Between a palletizer's wrist and its bag claw, this post carries 90 kg, about 100 N m of tilt from side forces and off-centre sacks, and 120 N m of twist at most. The wrist's face above is ISO 9409-1-100-6-M8: a 63 mm recess 6 deep, six M8 threads on a 100 mm circle, first at 30°, and an 8 mm pin at radius 50, 0°. The claw's 12 mm deck below has a 40 mm centre hole and six holes for M8 on a 58 mm circle, first at 0°. A rotary air union, bore 76.1 and 84 mm high, stands on the deck round the post and is slipped on from below; 100 posts are made a year.

The union settles the body: 76 mm in diameter, 0.1 under its bore, so that it slips on. The length follows from the stack below the upper flange: 84 mm of union, 8 mm of screw head and 4 mm of air. With a 14 mm flange that makes 110 mm.

The flange is 125 mm across, with 9 mm holes on the 100 mm circle and an 8 mm hole for the pin. A 5 mm spigot centres in the wrist's recess without touching its floor, and a 40 mm one, 6 mm long, centres the deck.

At the deck, 100 N m on six screws gives 4 × 100 / (6 × 0.058) = 1.15 kN on the worst one, and the weight adds 0.15. The threads are 22 mm deep, so a 30 mm screw holds over 18 mm, enough for aluminium.

The post is turned from 6061-T6, which keeps weight off the end of the arm, and anodised.

CAD program (build123d, mm):

```python
"""Hand post."""

import math
from build123d import *

def sin(degrees):
    return math.sin(math.radians(degrees))


def cos(degrees):
    return math.cos(math.radians(degrees))


def polar(radius, angle):
    return radius * cos(angle), radius * sin(angle)


def bolt_circle(d, count, first=0):
    return [polar(d / 2, first + k * 360 / count) for k in range(count)]


PITCH = {3: 0.5, 4: 0.7, 5: 0.8, 6: 1, 8: 1.25, 10: 1.5, 12: 1.75, 14: 2, 16: 2}
CORE = {3: 2.5, 4: 3.3, 5: 4.2, 6: 5, 8: 6.8, 10: 8.5, 12: 10.2, 14: 12, 16: 14}
CLEAR = {3: 3.4, 4: 4.5, 5: 5.5, 6: 6.6, 8: 9, 10: 11, 12: 13.5, 16: 17.5}
THREAD_DEPTH = 22  # of blind holes
LEAD_IN = 0.5
PILOT_PLAY = 0.03
TOOL_D = 125
TOOL_PILOT = (63, 6)
TOOL_HOLES = bolt_circle(100, 6, 30)
TOOL_DOWEL = (50, 0)
TOOL_DOWEL_D = 8
POST_D, POST_H, POST_FLANGE, POST_SPIGOT, POST_HOLES = 76, 110, 14, (40, 6), bolt_circle(58, 6)
X = Vector(1, 0, 0)
Z = Vector(0, 0, 1)
UP = (Align.CENTER, Align.CENTER, Align.MIN)
DOWN = (Align.CENTER, Align.CENTER, Align.MAX)


def on(origin, x, z):
    """The place at origin whose own x and z point the given ways."""
    return Plane(origin, x_dir=x, z_dir=z).location


def rims(part, *spots):
    """The circular edges about z at the given (diameter, z)."""
    circles = part.edges().filter_by(GeomType.CIRCLE)
    return [e for e in circles for d, z in spots if abs(2 * e.radius - d) < 0.01 and (e.arc_center - Vector(0, 0, z)).length < 0.01]


def drilled_depth(d, depth):
    return depth + round(3 * PITCH[d])


def tapped_hole(d, depth):
    """A blind thread, with its core hole three pitches deeper."""
    Cylinder(d / 2, depth, align=DOWN, mode=Mode.SUBTRACT)
    Cylinder(CORE[d] / 2, drilled_depth(d, depth), align=DOWN, mode=Mode.SUBTRACT)


low, high = POST_SPIGOT[0] - PILOT_PLAY, TOOL_PILOT[0] - PILOT_PLAY
with BuildPart() as post:
    Cylinder(POST_D / 2, POST_H, align=UP)
    Cylinder(low / 2, POST_SPIGOT[1], align=DOWN)
    with Locations((0, 0, POST_H)):
        Cylinder(TOOL_D / 2, POST_FLANGE, align=DOWN)
        Cylinder(high / 2, TOOL_PILOT[1] - 1, align=UP)
    chamfer(rims(post, (low, -POST_SPIGOT[1]), (POST_D, 0), (TOOL_D, POST_H - POST_FLANGE), (TOOL_D, POST_H), (high, POST_H + TOOL_PILOT[1] - 1)), LEAD_IN)
    for d, spots in ((CLEAR[8], TOOL_HOLES), (TOOL_DOWEL_D, [TOOL_DOWEL])):
        with Locations(*spots):
            Hole(d / 2)
    with Locations(*[on((x, y, 0), X, -Z) for x, y in POST_HOLES]):
        tapped_hole(8, THREAD_DEPTH)

result = post.part
```
